Through the middle of a robot joint's hollow motor shaft runs a part that turns with the joint's slow output. It carries an encoder ring and a slip ring at the back, and keeps the wires off the fast shaft.

All distances run backward from the rear face of the output hub's nose.
- Hub: 19 mm H7 bore, reaching 7 mm forward of the datum. It must drive this part without play.
- Ball bearing: 20 mm bore, from 17 to 21 mm, fitted from behind.
- Motor shaft: 21 mm bore, from 21.5 to 84.8 mm, turning up to 1,840 rpm. No contact allowed.
- Encoder ring: 19 mm bore, 2.2 mm thick, front face at 86 mm within 0.05 mm.
- Slip ring: body 16.8 mm across and 70 mm long, pushed in from behind. Its 18.4 mm collar stops at 94 mm.
- The torque is only the friction of the bearing and the slip ring.
- 21 a year.

Every interface is round and on one axis, so this is a lathe job. I start from drawn 6061 tube, which is light and strong enough for that friction.

The front 7 mm is 19.04 mm across and presses into the hub until a shoulder meets the nose. That shoulder is the datum for the encoder. Behind it the tube is 19.99 mm for the bearing, then tapers to 19.8 mm, so the bearing slides freely from behind until it nears its seat. The 19.8 mm length leaves 0.6 mm all round inside the fast shaft.

At 86 mm a second shoulder stops the encoder ring, on an 18.94 mm end that leaves a film for adhesive. The 17 mm bore gives the slip ring 0.1 mm all round for the same reason, and its collar stops on the tube's end. The wall is 1.4 mm along most of its length.

The model, in CadQuery:

```python
"""Cable tube. z = 0 is the joint's output face, 23 mm in front of the hub's nose; backward is -z."""

import cadquery as cq

TIGHT = 0.02  # half of it comes off the diameter of the seat on which the bearing slides
BOND = 0.06  # off the diameter of a bonded seat
BOSS_Z = (-23.5, -19)
LINER_Z = (-117, -16)
LINER_R, LINER_SEAT, LINER_TIGHT = (8.5, 10), 9.5, 0.04
STEADY_Z = (-44, -40)
POINTER_Z = (-111.2, -109)

HUB_NOSE = BOSS_Z[0] + 0.5
CABLE_TUBE = [
    (LINER_R[0], LINER_Z[1]),
    (LINER_SEAT + LINER_TIGHT / 2, LINER_Z[1]),
    (LINER_SEAT + LINER_TIGHT / 2, HUB_NOSE),
    (LINER_R[1] - TIGHT / 4, HUB_NOSE),
    (LINER_R[1] - TIGHT / 4, STEADY_Z[0] - 1),
    (LINER_R[1] - 0.1, STEADY_Z[0] - 2),
    (LINER_R[1] - 0.1, POINTER_Z[1]),
    (LINER_SEAT - BOND / 2, POINTER_Z[1]),
    (LINER_SEAT - BOND / 2, LINER_Z[0]),
    (LINER_R[0], LINER_Z[0]),
]


def make_cable_tube():
    return (
        cq.Workplane("XZ")
        .polyline(CABLE_TUBE)
        .close()
        .revolve(360, (0, 0), (0, 1))
        .faces("<Z or >Z")
        .edges()
        .chamfer(0.3)
    )


result = make_cable_tube()
```
